Open-topped case of a 43 kg rack battery. x runs from its middle, y back from its front face, z up from its underside (mm).
- It slides through a 450 opening onto rails that carry it; 390 deep, 133 high with lid.
- Two cell rows stand inside. Their brackets lie on the side walls at z = 99 to 113.
- Front unit: M4 screws at x = 0 and ±209, z = 13.5 and 121.5; 3.5 wide hooks at x = ±203.5, z = 127. Its electronics and leads reach into the case.
- Lead saddles: M3 at x = 0 and 85, z = 43 and 92.
- Rack ears: M4 at y = 10.5, z = 27 and 106.
- Lifting pockets, 210 N each, behind openings 123 × 36 at y = 188.5, z = 66.5.
- Lid: 1.2 thick, flush outside, skirt down to z = 121, M3 at y = 18 and 297, z = 126.
- Gas from a cell's 209 mm² vent leaves rearward.
- 4,000 a year.

A large box at 4,000 a year suits one 1.2 mm DC01 sheet, laser cut, folded and powder coated, with no press tool of its own. At 442 mm wide it has 4 mm a side in the opening.

At the sides and rear the rim steps in by 1.5 mm, which is the lid's sheet plus 0.3 mm of play, so the skirt lies flush. The step starts at z = 114.5, above the row brackets, which need a flat wall.

Tabs on the front and rear walls lap inside the side walls. The ear screws pass through the front laps and clamp them.

Windows open the front wall for the electronics. Between them stand posts 40 and 30 mm wide, which carry the lead saddles. The left hook hole is 4 mm wide and locates the front unit; the right one is 5.5 mm and takes up scatter.

Thirty slots of 4 × 14 mm in the rear wall give 30 × 52.6 = 1,577 mm², 7.5 times one cell's vent.

The part in build123d (millimetres):

```python
"""Tray."""

from build123d import *

CASE_W, CASE_D, CASE_H = 442, 390, 133
SHEET, SHEET_R, CORNER_GAP = 1.2, 1.2, 0.2
SIDE = CASE_W / 2
BETWEEN_SIDES = SIDE - SHEET - CORNER_GAP
RIM_Z = CASE_H - SHEET - SHEET_R
LID_PLAY = 0.3
JOGGLE, JOGGLE_Z, JOGGLE_RUN = SHEET + LID_PLAY, 114.5, 5.5  # the rim steps in, so that the lid lies flush
TRAY_RELIEF = 0.4  # past the floor's bends, so that the punch passes inside the rear rim
LID_SCREW_Y, LID_SCREW_Z = (18, 297), 126
LAP_L, LAP_Z, LAP_GAP = 17, (8, 112), 0.05  # tabs of the front and rear walls, inside the side walls
WINDOWS, WINDOW_H, WINDOW_R = [(-107, 174), (45, 50), (147, 94)], 96, 5  # middle and width of each in the front wall; the posts carry the leads
POLE_WINDOW_X, POLE_WINDOW_W, POLE_WINDOW_H = 193, 40, 84  # keeps the wall off the poles, their link and their fuse
GAS_SLOTS, GAS_PITCH, GAS_SLOT_W, GAS_SLOT_L, GAS_Z = 30, 12, 4, 14, 101  # vent gas leaves by the rear wall, away from the operator
POCKET_Y = 188.5
POCKET_Z = 66.5
POCKET_L = 123
POCKET_H = 36
EAR_Z = CASE_H / 2
EAR_SCREW_Y = 10.5
EAR_SCREW_PITCH = 79
FRONT_Z = 67.5
WELL_X = 209
WELL_Y = 54
PILOT_X = 203.5
PILOT_Y = 59.5
PILOT_HOLE = 4
PILOT_SLOT = 5.5
HOOK_Y = PILOT_Y - 0.7
HOOK_PLAY = 0.1
PILOT_HOLE_Y = HOOK_Y - HOOK_PLAY + PILOT_HOLE / 2
INLETS = [(-88, s * 37.5) for s in (1, -1)]  # the cells' plus and minus
STUD_D = 3
SADDLE_X = (0, 85)
SADDLE_OFF = 13
SADDLE_STUDS = [(x, y - s * SADDLE_OFF) for x in SADDLE_X for (_, y), s in zip(INLETS, (1, -1))]
CLINCH_HOLE = 5.4
LID_NUT_HOLE = 4.2
BOTH = (-1, 1)


def outline(corners, radius=0):
    """A face through corners (x, y) or (x, y, radius)."""
    if sum(a[0] * b[1] - b[0] * a[1] for a, b in zip(corners, [*corners[1:], corners[0]])) < 0:
        corners = corners[::-1]
    with BuildSketch() as sketch:
        Polygon(*[c[:2] for c in corners], align=None)
        for x, y, *own in corners:
            if r := own[0] if own else radius:
                fillet(sketch.vertices().sort_by_distance((x, y, 0))[0], r)
    return sketch.face()


def flipped(corners, sx=1, sy=1):
    return [(sx * x, sy * y, *rest) for x, y, *rest in corners]


def bent(middle, thickness, radius):
    """The section of a bent sheet, from the corners of its middle line and the inside radius."""
    ways = [(Vector(b) - Vector(a)).normalized() for a, b in zip(middle, middle[1:])]
    sides = {1: [], -1: []}
    for corner, before, after in zip(middle, [ways[0], *ways], [*ways, ways[-1]]):
        across = Vector(0, 0, 1).cross(before + after) / (1 + before.dot(after))
        turn = before.cross(after).Z
        for side, found in sides.items():
            point = Vector(corner) + across * (side * thickness / 2)
            found.append((point.X, point.Y, 0 if abs(turn) < 1e-9 else radius + thickness * (side * turn < 0)))
    return outline(sides[1] + sides[-1][::-1])


def joggled(face, inward):
    """The middle line of a tray wall, from the floor to the rim."""
    low, high = face + inward * SHEET / 2, face + inward * (SHEET / 2 + JOGGLE)
    return [(low, SHEET / 2), (low, JOGGLE_Z), (high, JOGGLE_Z + JOGGLE_RUN), (high, RIM_Z)]


def side_wall(sx, inset=0):
    """The plane of a side wall, facing into the case; its x runs along the case's -sx * y, its y up."""
    return Plane((sx * (SIDE - inset), 0, 0), x_dir=(0, -sx, 0), z_dir=(-sx, 0, 0))


WELLS = [(x, y) for x in (-WELL_X, 0, WELL_X) for y in (-WELL_Y, WELL_Y)]
TRAY_ACROSS = joggled(-SIDE, 1)[::-1] + joggled(SIDE, -1)
TRAY_ALONG = [(SHEET / 2, CASE_H - SHEET), (SHEET / 2, SHEET / 2), *joggled(CASE_D, -1)]
LAP_X = SIDE - 1.5 * SHEET - LAP_GAP
LAP_ROOT = LAP_X - 1.5 * SHEET - SHEET_R  # where the reliefs above and below a tab end
LAP_LINE = [(LAP_ROOT, SHEET / 2), (LAP_X, SHEET / 2), (LAP_X, LAP_L)]

bend, edge = SHEET + SHEET_R, BETWEEN_SIDES
rear_edge = [(CASE_D, JOGGLE_Z), (CASE_D - JOGGLE, JOGGLE_Z + JOGGLE_RUN), (CASE_D - JOGGLE, CASE_H), (CASE_D, CASE_H)]
side_edge = [(edge, JOGGLE_Z), (edge - JOGGLE, JOGGLE_Z + JOGGLE_RUN), (edge - JOGGLE, CASE_H), (edge, CASE_H)]
with BuildPart() as tray:
    # Front wall, floor and rear wall, trimmed to stand between the side walls
    extrude(Plane.YZ * bent(TRAY_ALONG, SHEET, SHEET_R), edge, both=True)
    for sx in BOTH:
        extrude(Plane.XZ * outline(flipped(side_edge, sx)), CASE_D, dir=(0, 1, 0), mode=Mode.SUBTRACT)
    # A tab laps each upright corner; the ear screws clamp the front ones
    with Locations((0, CASE_D / 2, LAP_Z[0] - SHEET)), PolarLocations(LAP_ROOT, 2):
        Box(LAP_L, CASE_D, LAP_Z[1] - LAP_Z[0] + 2 * SHEET, align=(Align.MIN, Align.CENTER, Align.MIN), mode=Mode.SUBTRACT)
    for wall in (Pos(0, 0, LAP_Z[0]), Pos(0, CASE_D, LAP_Z[0]) * Rot(0, 0, 180)):
        for sx in BOTH:
            extrude(wall * bent(flipped(LAP_LINE, sx), SHEET, SHEET_R), LAP_Z[1] - LAP_Z[0], dir=(0, 0, 1))
    with BuildPart():
        extrude(Plane.XZ * bent(TRAY_ACROSS, SHEET, SHEET_R), CASE_D, dir=(0, 1, 0))
        extrude(Plane.YZ * outline(rear_edge), SIDE, both=True, mode=Mode.SUBTRACT)
        with Locations((0, 0, 0), (0, CASE_D, 0)):
            Box(CASE_W, 2 * bend, 2 * bend, mode=Mode.SUBTRACT)
    # Corner reliefs
    with Locations(*[(sx * SIDE, y, 0) for sx in BOTH for y in (0, CASE_D)]):
        Box(*[2 * (bend + TRAY_RELIEF)] * 3, mode=Mode.SUBTRACT)
    with BuildSketch(Plane.XZ.shift_origin((0, 0, FRONT_Z))):
        for x, width in WINDOWS:
            with Locations((x, 0)):
                RectangleRounded(width, WINDOW_H, WINDOW_R)
        with Locations((POLE_WINDOW_X, 0)):
            RectangleRounded(POLE_WINDOW_W, POLE_WINDOW_H, WINDOW_R)
        with Locations(*WELLS):
            Circle(CLINCH_HOLE / 2)
        with Locations(*SADDLE_STUDS):
            Circle(STUD_D / 2)
        for sx, width in zip(BOTH, (PILOT_HOLE, PILOT_SLOT)):
            with Locations((sx * PILOT_X, PILOT_HOLE_Y)):
                Rectangle(width, PILOT_HOLE)
    extrude(amount=-SHEET, mode=Mode.SUBTRACT)
    with BuildSketch(Plane.XZ.offset(-CASE_D)):
        with Locations((0, GAS_Z)), GridLocations(GAS_PITCH, 0, GAS_SLOTS, 1):
            SlotOverall(GAS_SLOT_L, GAS_SLOT_W, rotation=90)
    extrude(amount=SHEET, mode=Mode.SUBTRACT)
    for sx in BOTH:
        with BuildSketch(side_wall(sx)):
            with Locations(*[(-sx * EAR_SCREW_Y, EAR_Z + s * EAR_SCREW_PITCH / 2) for s in BOTH]):
                Circle(CLINCH_HOLE / 2)
            with Locations(*[(-sx * y, LID_SCREW_Z) for y in LID_SCREW_Y]):
                Circle(LID_NUT_HOLE / 2)
            with Locations((-sx * POCKET_Y, POCKET_Z)):
                Rectangle(POCKET_L, POCKET_H)
        extrude(amount=SHEET + JOGGLE, mode=Mode.SUBTRACT)

result = tray.part
```
